Weld spatter and dripping water must stay out of a slow rotary table's bearing. The bearing lies flush in the top of a plate 132 mm square; that top is the datum. A spindle flange of 80 mm diameter rises through the middle and carries a turning plate, whose underside is 15 mm up. A standard lip seal of 80 x 100 x 7 mm is to run on the flange. Threads for four M6 screws, on a 108 mm square, lie 20 mm below the datum in the reducer, and the plate between has clearance holes for them. No load acts on the part beyond its screws. One per machine, 12 a year.

This is a seal holder that doubles as a lid, milled from S235 plate to the same 132 mm square as the plate below.

A straight 100 mm bore with a 0.5 mm lead-in takes the seal as a press fit. At 10 mm thick, the cover holds the whole 7 mm seal with 3 mm to spare, and still leaves 5 mm below the turning plate. Its bore also leaves the bearing's outer ring covered from 100 to 120 mm.

The four M6 heads would use up that gap if they stood proud, so they sit in counterbores 11 mm wide and 6 mm deep. The 4 mm left under them is enough for screws that only hold a cover. They pass on through the plate below into the reducer.

CAD program (FreeCAD, mm):

```python
"""Seal cover."""

import FreeCAD as App
import Part
from FreeCAD import Vector


def grid(us, vs):
    return [(u, v) for u in us for v in vs]


def both(offset, middle=0):
    return (middle - offset, middle + offset)


def square(pitch):
    return grid(both(pitch / 2), both(pitch / 2))


CLEAR = {3: 3.4, 4: 4.5, 5: 5.5, 6: 6.6, 8: 9, 10: 11, 12: 13.5, 16: 17.5}
COUNTERBORE = {4: 7.5, 5: 9.5, 6: 11, 8: 14, 10: 17}
LEAD_IN = 0.5
ROTARY_W = 132
ROTARY_SCREWS = square(108)
C_COVER_T = 10
C_SEAL = 100


def block(x, y, z):
    """A box; each size is a centred width or a (from, to) pair."""
    spans = [s if isinstance(s, tuple) else both(s / 2) for s in (x, y, z)]
    return Part.makeBox(*(b - a for a, b in spans), Vector(*(a for a, b in spans)))


def drill(shape, spots, d, depth):
    return shape.cut([Part.makeCylinder(d / 2, depth, Vector(x, y, C_COVER_T - depth)) for x, y in spots])


def counterbore(shape, spots, m, through, sink=None):
    shape = drill(shape, spots, CLEAR[m], through)
    return drill(shape, spots, COUNTERBORE[m], sink or m + 1)


def seat(shape, spots, d, depth):
    """A bore with a lead-in."""
    shape = drill(shape, spots, d, depth)
    return shape.cut([
        Part.makeCone(d / 2, d / 2 + LEAD_IN, LEAD_IN, Vector(x, y, C_COVER_T - LEAD_IN))
        for x, y in spots
    ])


cover = block(ROTARY_W, ROTARY_W, (0, C_COVER_T))
cover = seat(cover, [(0, 0)], C_SEAL, C_COVER_T)
cover = counterbore(cover, ROTARY_SCREWS, 6, C_COVER_T, 6)

result = cover.removeSplitter()
Part.show(result)
```
